We need a rear cover that also carries the motor's position encoder. Take Z rearward from the joint with the rear shield, Y up.

The shield has a 129 bore, a flat face for an O-ring 132 × 1.78, and four M4 threads on a 149 circle, on the diagonals; their mouths lie at Z −36 and they are 10 deep, of which a funnel for the screw's tip takes the first 1.2. The shield is 139 square at this joint.

The encoder is 58 across. Its mounting face must lie at Z 31, with a 50 mm pilot 3 long and an O-ring 53.7 × 1.78 under the flange. Three clamps with M3 screws hold it, on a 68 circle at 60°, 180° and 300°.

Inside, leads reach to Z 20 within 122 across. A coupling screw at Z 15 must be reached from the top with a screwdriver; a bought plug for a 16 mm hole closes the opening.

Coolant spray, about 95 °C. Yearly need: 5,000.

Die-cast A380 gives the hollow shape and its bosses in one shot at 5,000 a year; only the fits, seats and holes are machined.

The outline is 139 square, flush with the shield's sides, with its corners cut off by 15.5. Each corner has a pocket down to a 5 mm floor. There an M4 × 50 screw seats outside the O-ring and reaches 50 − 5 − 36 = 9 mm into the shield's hole. Less the funnel, 9 − 1.2 = 7.8 mm of that is in thread, nearly twice the screw's diameter.

The encoder stands on a pad turned to Z 31, one millimetre above the rest of the back, so only the pad needs facing. Pilot bore and O-ring groove are turned in the same surface. On the front a spigot, 128.88 across and 3 long, centres the cover in the shield's 129 bore to within 0.06. Pad and pilot bore must run true to this spigot and its joint face, which keeps the encoder square and central. The clamp screws go into blind holes with bosses behind them, 7.5 of thread in a drilled 9, so they open no path for coolant.

On top, a 16 mm hole at Z 15 lets the screwdriver in. A flat spot-face 23 across gives its plug an even seat.

CAD program (FreeCAD, mm):

```python
"""Cover."""

from math import atan2, cos, degrees, radians, sin, sqrt, tan
import FreeCAD as App
import Part
from FreeCAD import Vector

SIDE = 140
COVER_AT = 252
END_AT = 282
COVER_L = END_AT - COVER_AT
DIAGONALS = (45, 135, 225, 315)
STOCK, DRAFT, RIB_DRAFT, LEAD_IN = 0.5, 1.5, 3, 0.5  # on the die castings
WALL = 4
REGISTER_D, REGISTER_L, REGISTER_PLAY, ROOM_D = 129, 3, 0.12, 124  # all three joints of the case
CORD, GROOVE_W, GROOVE_H, CASE_RING_D = 1.78, 2.38, 1.35, 132  # O-rings and their face grooves
TAP_DRILL = {2: 1.6, 2.5: 2.05, 3: 2.5, 4: 3.3, 5: 4.2, 8: 6.8, 16: 14.5}
CLEARANCE = {2: 2.4, 2.5: 2.9, 3: 3.4, 4: 4.5, 5: 5.5}
BOSS_D = 9
COVER_DRAFT = 1
COVER_SIDE, COVER_CHAMFER, COVER_FILLET = 139, 15.5, 4
POCKET_WALL = 2.5
POCKET_TIP = 1.5
COVER_FLOOR = 5
COVER_CIRCLE = 149
CAP_AT = 267
CAP_HOLE = 16
CAP_SPOT = 23
CAP_SEAT = 68.8
ENCODER_PILOT = 50
ENCODER_AT, ENCODER_PAD, ENCODER_RING_D = END_AT + 1, 84, 53.7
CLEAT_R = 34
CLEAT_ANGLES = (60, 180, 300)
CLEAT_TAP = 7.5
CLEAT_DRILL = 9


def slope(angle):
    return tan(radians(angle))


def spots(radius, angles, z=0):
    return [App.Placement(Vector(radius * cos(radians(a)), radius * sin(radians(a)), z), App.Rotation(Vector(0, 0, 1), a)) for a in angles]


def placed(shape, places):
    return [shape.transformed(place.toMatrix()) for place in places]


def closed_wire(corners):
    """A closed wire through corners of one point each, or of three points for an arc."""
    edges = []
    for corner, following in zip(corners, corners[1:] + corners[:1]):
        if len(corner) == 3:
            edges.append(Part.Arc(*corner).toShape())
        if corner[-1].distanceToPoint(following[0]) > 1e-6:
            edges.append(Part.LineSegment(corner[-1], following[0]).toShape())
    return Part.Wire(edges)


def outline(points, z=None):
    """A closed wire through (u, v) or (u, v, corner radius); without a height z it is a half section (radius, z)."""
    places = [Vector(p[0], 0, p[1]) if z is None else Vector(p[0], p[1], z) for p in points]
    corners = []
    for i, point in enumerate(points):
        place = places[i]
        if len(point) == 2:
            corners.append((place,))
            continue
        radius = point[2]
        back = (places[i - 1] - place).normalize()
        ahead = (places[(i + 1) % len(places)] - place).normalize()
        half = back.getAngle(ahead) / 2
        reach = radius / tan(half)
        middle = place + (back + ahead).normalize() * (radius / sin(half) - radius)
        corners.append((place + back * reach, middle, place + ahead * reach))
    return closed_wire(corners)


def turned(points):
    """The solid of revolution of a half section."""
    return Part.Face(outline(points)).revolve(Vector(0, 0, 0), Vector(0, 0, 1), 360)


def octagon(across, flat):
    a, b = across / 2, flat / 2
    return [(a, -b), (a, b), (b, a), (-b, a), (-a, b), (-a, -b), (-b, -a), (b, -a)]


def corner_pocket(wall, inner_r, solid, z, inset=0, tip_r=POCKET_TIP):
    """The room between the cover's wall and a round wall, in one corner; the walls stay joined over a given width in the middle of each side."""
    tip = solid / 2 + tip_r
    far = COVER_SIDE / 2 - wall - tip_r
    near = sqrt((inner_r + tip_r) ** 2 - tip ** 2)
    lean = degrees(atan2(tip, near))
    u = COVER_SIDE / 2 - COVER_FILLET
    v = COVER_SIDE / 2 - COVER_CHAMFER - COVER_FILLET * slope(22.5)
    tip_radius, corner_radius = tip_r - inset, COVER_FILLET - wall - inset
    # Centre, radius, first and last angle of each arc
    arcs = [
        (far, tip, tip_radius, -90, 0),
        (u, v, corner_radius, 0, 45),
        (v, u, corner_radius, 45, 90),
        (tip, far, tip_radius, 90, 180),
        (tip, near, tip_radius, 180, 270 - lean),
        (0, 0, inner_r + inset, 90 - lean, lean),
        (near, tip, tip_radius, 180 + lean, 270),
    ]
    return closed_wire([
        tuple(Vector(x + r * cos(radians(a)), y + r * sin(radians(a)), z) for a in (first, (first + last) / 2, last))
        for x, y, r, first, last in arcs
    ])


def pocket(wall, inner_r, solid, z, depth, draft, floor_r):
    """The drafted steel that cores a pocket, from z down."""
    mouth = corner_pocket(wall, inner_r, solid, z)
    floor = corner_pocket(wall, inner_r, solid, z - depth, depth * slope(draft))
    steel = Part.makeLoft([mouth, floor], True, True)
    return steel.makeFillet(floor_r, [e for e in steel.Edges if e.CenterOfMass.z < z - depth + 0.01])


def boss(d, height):
    """A drafted boss, d across at its top, standing on z = 0; a negative height points to the front."""
    return turned([(0, 0), (d / 2 + abs(height) * slope(RIB_DRAFT), 0), (d / 2, height), (0, height)])


def blind(d, depth, thread=0, thread_depth=0):
    """A drilled hole from z = 0 toward -Z, with its point; its mouth is tapped or reamed wider."""
    mouth = [(thread / 2, 0), (thread / 2, -thread_depth), (d / 2, -thread_depth)] if thread else [(d / 2, 0)]
    return turned([(0, 0), *mouth, (d / 2, -depth), (0, -depth - d / 2 * slope(20))])


def ring_groove(bore, face, way):
    """Half section of the face groove for an O-ring of that bore."""
    middle = (bore + CORD) / 2
    return [(middle + i * GROOVE_W / 2, face + way * z) for i, z in ((-1, -1), (1, -1), (1, GROOVE_H), (-1, GROOVE_H))]


def register(face, way):
    """The turned joint face and spigot of the cover, from the spigot's end outward."""
    r, end = (REGISTER_D - REGISTER_PLAY) / 2, face + way * REGISTER_L
    return [(r - LEAD_IN, end), (r, end - way * LEAD_IN), (r, face), (SIDE * 0.7, face)]


def cast_spigot(face, way):
    """Half section of the register as cast, with its stock."""
    r, root, end = REGISTER_D / 2 + STOCK, face + way * STOCK, face + way * REGISTER_L
    return [(0, face), (r + 1, face), (r + 1, root), (r, root, 0.6), (r - REGISTER_L * slope(RIB_DRAFT), end), (0, end)]


def cover_outline(z, inset=0):
    flat = COVER_SIDE - 2 * COVER_CHAMFER - 2 * inset * slope(22.5)
    return outline([(*p, COVER_FILLET - inset) for p in octagon(COVER_SIDE - 2 * inset, flat)], z)


def top(x, z, height=SIDE / 2):
    """A place on top of the case, with Z up."""
    return App.Placement(Vector(x, height, z), App.Rotation(Vector(1, 0, 0), -90))


def cover_casting():
    """The die casting."""
    pad, inside = ENCODER_AT - COVER_AT + STOCK, COVER_L - WALL
    cover = Part.makeLoft([cover_outline(-STOCK), cover_outline(COVER_L, (COVER_L + STOCK) * slope(COVER_DRAFT))], True, True)
    cover = cover.makeFillet(1, [e for e in cover.Edges if e.CenterOfMass.z > COVER_L - 0.01])
    cover = cover.fuse(turned(cast_spigot(0, -1)))
    cover = cover.fuse(turned([(0, COVER_L), (ENCODER_PAD / 2 + 0.5, COVER_L), (ENCODER_PAD / 2, pad), (0, pad)])).removeSplitter()
    cover = cover.cut(turned([(0, -REGISTER_L), (ROOM_D / 2, -REGISTER_L), (ROOM_D / 2 - (inside + REGISTER_L) * slope(2), inside, 2), (ENCODER_PILOT / 2 - 0.3, inside), (ENCODER_PILOT / 2 - 0.7, pad), (0, pad)]))
    cover = cover.multiFuse(placed(boss(BOSS_D - 2, -7), spots(CLEAT_R, CLEAT_ANGLES, inside + 1))).removeSplitter()
    steel = pocket(POCKET_WALL + 0.5, ROOM_D / 2 + POCKET_WALL - 0.5, 25, COVER_L, COVER_L - COVER_FLOOR, DRAFT, 0.6)
    for angle in (0, 90, 180, 270):
        cover = cover.cut(steel.rotated(Vector(0, 0, 0), Vector(0, 0, 1), angle))
    return cover


def encoder_bore():
    r, face = ENCODER_PILOT / 2, ENCODER_AT - COVER_AT
    return [(r + 0.3, face), (r, face - 0.3), (r, COVER_L - WALL - 1)]


def make_cover():
    face = ENCODER_AT - COVER_AT
    cover = cover_casting()
    cover = cover.cut(turned([*register(0, -1), (SIDE * 0.7, -REGISTER_L)]))
    cover = cover.cut(turned([(0, face + 1), (ENCODER_PAD / 2 + 1, face + 1), (ENCODER_PAD / 2 + 1, face), *encoder_bore(), (0, COVER_L - WALL - 1)]))
    cover = cover.cut(turned(ring_groove(CASE_RING_D, 0, 1)))
    cover = cover.cut(turned(ring_groove(ENCODER_RING_D, face, -1)))
    for hole in placed(Part.makeCylinder(CLEARANCE[4] / 2, COVER_FLOOR), spots(COVER_CIRCLE / 2, DIAGONALS)):
        cover = cover.cut(hole)
    for hole in placed(blind(TAP_DRILL[3], CLEAT_DRILL, 3, CLEAT_TAP), spots(CLEAT_R, CLEAT_ANGLES, face)):
        cover = cover.cut(hole)
    # The coupling's rear screw is reached through this hole
    cap = top(0, CAP_AT - COVER_AT, CAP_SEAT)
    for tool in (Part.makeCylinder(CAP_SPOT / 2, 2), blind(CAP_HOLE, 10)):
        cover = cover.cut(tool.transformed(cap.toMatrix()))
    return cover.removeSplitter()


result = make_cover()
Part.show(result)
```
